The toy dinosaur's eyes glow in a colour that shows its mode, from a lamp inside the head. Design the eye; one goes in each side of the head, 120,000 a year in all.

Each sits in a round bore, square to the head's side. The bore is 20.5 mm across at its inner end and opens outward by 0.55° a side. The rim round it follows the head's skin, roughly in a plane that leans 25° from square to the bore, and the two sides are mirror images. Two ribs, 1.2 mm thick and 8.8 mm either side of the bore's middle, end in a plane parallel to that one and 4.3 mm behind it. The eye may stand up to 7 mm proud of the rim.

Light must spread evenly, with no bright dot. Expect mist, drops from 0.85 m on to the face, and fingernails at the edge. It must never come off.

This is a lamp cover that also takes the blow when the toy lands on its face. White translucent polycarbonate scatters the lamp's light and does not shatter as acrylic would.

I mould it as an open shell with an even 1.2 mm wall, so it glows evenly and shows no sink marks. The front is part of a 16.5 mm radius sphere, 4.5 mm proud of the rim plane. Its centre lies square behind that leaning plane, so the dome looks out along the lean.

Behind the dome a skirt follows the bore. It is cut off 4.3 mm behind the rim plane at the same 25°, so its edge lands on both ribs, where it is glued. The skirt is about 20.3 mm across and widens slightly inward, against the bore's own draft, so the gap is smallest at its foot. The foot reaches 10.24 mm from the bore's middle and just clears the bore's 10.25 mm. The gap is about 0.3 mm at most, which leaves little edge for a fingernail. That takes the 16.5 mm ball: one of 14 mm, just as proud, would fall short of the bore on the side to which the dome leans and leave a slot 0.9 mm wide at the rim plane, enough for a nail to prise. On the two sides across the lean, the larger ball lets the skirt stand up to 1 mm proud of the rim plane, but it is upright there and gives a nail nothing to get under.

The ribs alone would not hold it safely. They give the glue about 13 mm², so a pull of 90 N would load it with 7 N/mm², about as much as glue on plastic bears, and prising is worse. So the glue also runs all round between skirt and bore. With the head's wall taken as 2 mm thick, that adds 64 × 2 = 128 mm², which bears the same pull at 0.7 N/mm² even without the ribs. The glue has to fill the 0.3 mm gap and must not craze polycarbonate, so I choose a two-part polyurethane. It is laid as a bead round the skirt just above its foot, and goes in with the eye.

The shape is symmetrical about the plane of its lean, so one moulding fits both sides.

The part in OpenSCAD (millimetres):

```openscad
// Eye.

$fn = 96;

EYE_DRAFT = 0.55;  // degrees
RIB = 1.2;
EYE_LEAN = 25;
EYE_D = 20.5;
EYE_BALL = 16.5;  // reaches the bore all round
EYE_DOME = 4.5;
EYE_SKIRT = 4.3;

// A round post along z, d across at its tip and wider toward its root.
module stud(tip, root, d, draft) {
    long = tip - root;
    translate([0, 0, root])
        cylinder(h = long, r1 = d / 2 + long * tan(draft), r2 = d / 2);
}

// All that lies between two heights along the leaning axis.
module slab(lean, low, high) {
    wide = 60;
    rotate([-lean, 0, 0])
        translate([-wide / 2, -wide / 2, low])
            cube([wide, wide, high - low]);
}

module eyeball(inset) {
    intersection() {
        rotate([-EYE_LEAN, 0, 0])
            translate([0, 0, EYE_DOME - EYE_BALL])
                sphere(r = EYE_BALL - inset);
        stud(10, -12, EYE_D - 0.4 - 2 * inset, EYE_DRAFT);
    }
}

difference() {
    intersection() {
        eyeball(0);
        slab(EYE_LEAN, -EYE_SKIRT, 20);
    }
    eyeball(RIB);
}
```
